This shaft carries 30 N m, in both directions, from a gear to the socket holder of a tightening spindle; 400 are needed a year. Measured from the mounting face, it stands 28 mm forward, where the holder needs a 12 mm shaft with a 9.5 mm square 15 mm long and a 3 mm cross hole 8 mm from the tip. Behind the face it runs directly on the needles of a 12 mm bearing (0 to 10 mm), under a 12 mm lip seal just ahead of it, and in a 12 × 24 × 6 ball bearing (49.5 to 55.5 mm) that takes 98 N of thrust both ways; the same 98 N may act across the middle of the projecting part. The housing bore between the bearings is 15 mm. The gear has a 10 mm hexagon socket, 12 mm deep, with its mouth at 57.7 mm and a 45° lead-in there, 12.5 mm wide and 1.2 mm deep, and must stay free to run in its own bearings.

Needles and seal lip run on the shaft itself, so it has to be hard and ground: 16MnCr5, turned, milled, case-hardened and ground.

A 14.4 mm collar ahead of the ball bearing and a circlip groove behind it pass thrust both ways. The collar clears the 15 mm bore by 0.3 mm a side.

The rear end is a hexagon 9.8 mm across, 11.4 mm long, which floats 0.1 mm a side in the socket. It is cut on an 11.2 mm blank, and the ball bearing slides over it. Shear there is 30,000 / (0.188 × 9.8³) = 170 MPa.

The square sees about the same, 30,000 / (0.208 × 9.5³) = 168 MPa. The cross hole can raise that about fourfold at its edge, to some 670 MPa, so this is the place to fatigue-test. A 1.8 mm chamfer at the tip leads into the socket holder.

CAD program (CadQuery, mm):

```python
"""Output shaft."""

import math
import cadquery as cq

RING_PRESS = 0.004  # k5 seat of the ball bearing: +1 to +9 um at 12
LEAD_IN = 0.4
CLIP_GROOVE = 1.1
TRANSDUCER_L = 54
B6901 = (12, 24, 6)
THRUST_SEAT = 4.5  # how deep the ball bearing sits in the rear end of the housing, which is TRANSDUCER_L long
THRUST_AT = TRANSDUCER_L - THRUST_SEAT
SHAFT_D, REACH = 12, 28
SQUARE, SQUARE_L, TIP_EDGE = 9.5, 15, 1.8
CROSS_D, CROSS_FROM_TIP = 3, 8
HEX, HEX_PLAY, HEX_BLANK = 10, 0.2, 11.2  # the hexagon floats in the gear's socket, so that the gear runs in its own bearings alone
SHAFT_HEX_AT, SHAFT_END = 58.1, 69.5
SHAFT_STEPS = [(SHAFT_D, THRUST_AT - 3), (14.4, THRUST_AT), (B6901[0] + RING_PRESS, SHAFT_HEX_AT), (HEX_BLANK + RING_PRESS, SHAFT_END)]
SHAFT_GROOVE = (11.5, THRUST_AT + B6901[2])  # DIN 471 12: diameter, start

(shaft_r, shaft_end), (collar_r, collar_end), (seat_r, seat_end), (blank_r, blank_end) = [(d / 2, end) for d, end in SHAFT_STEPS]
groove_r, groove_at = SHAFT_GROOVE[0] / 2, SHAFT_GROOVE[1]

# Half outline (radius, z)
SHAFT_OUTLINE = [
    (0, -REACH),
    (shaft_r - TIP_EDGE, -REACH),
    (shaft_r, TIP_EDGE - REACH),
    (shaft_r, shaft_end),
    (collar_r - LEAD_IN, shaft_end),
    (collar_r, shaft_end + LEAD_IN),
    (collar_r, collar_end - LEAD_IN),
    (collar_r - LEAD_IN, collar_end),
    (seat_r, collar_end),
    (seat_r, groove_at),
    (groove_r, groove_at),
    (groove_r, groove_at + CLIP_GROOVE),
    (seat_r, groove_at + CLIP_GROOVE),
    (seat_r, seat_end - LEAD_IN),
    (blank_r, seat_end),
    (blank_r, blank_end - LEAD_IN),
    (blank_r - LEAD_IN, blank_end),
    (0, blank_end),
]

shaft = cq.Workplane("XZ").polyline(SHAFT_OUTLINE).close().revolve(360, (0, 0, 0), (0, 1, 0))

# Square at the tip
shaft = shaft.cut(
    cq.Workplane("XY", origin=(0, 0, -REACH))
    .circle(SQUARE)
    .rect(SQUARE, SQUARE)
    .extrude(SQUARE_L)
)

# Hexagon at the gear, with corners on the Y axis
shaft = shaft.cut(
    cq.Workplane(cq.Plane(origin=(0, 0, SHAFT_HEX_AT), xDir=(0, 1, 0), normal=(0, 0, 1)))
    .circle(HEX)
    .polygon(6, (HEX - HEX_PLAY) / math.cos(math.radians(30)))
    .extrude(SHAFT_END - SHAFT_HEX_AT)
)

# Cross hole through the square
shaft = shaft.cut(
    cq.Workplane("YZ", origin=(-SQUARE, 0, CROSS_FROM_TIP - REACH))
    .circle(CROSS_D / 2)
    .extrude(2 * SQUARE)
)

result = shaft
```
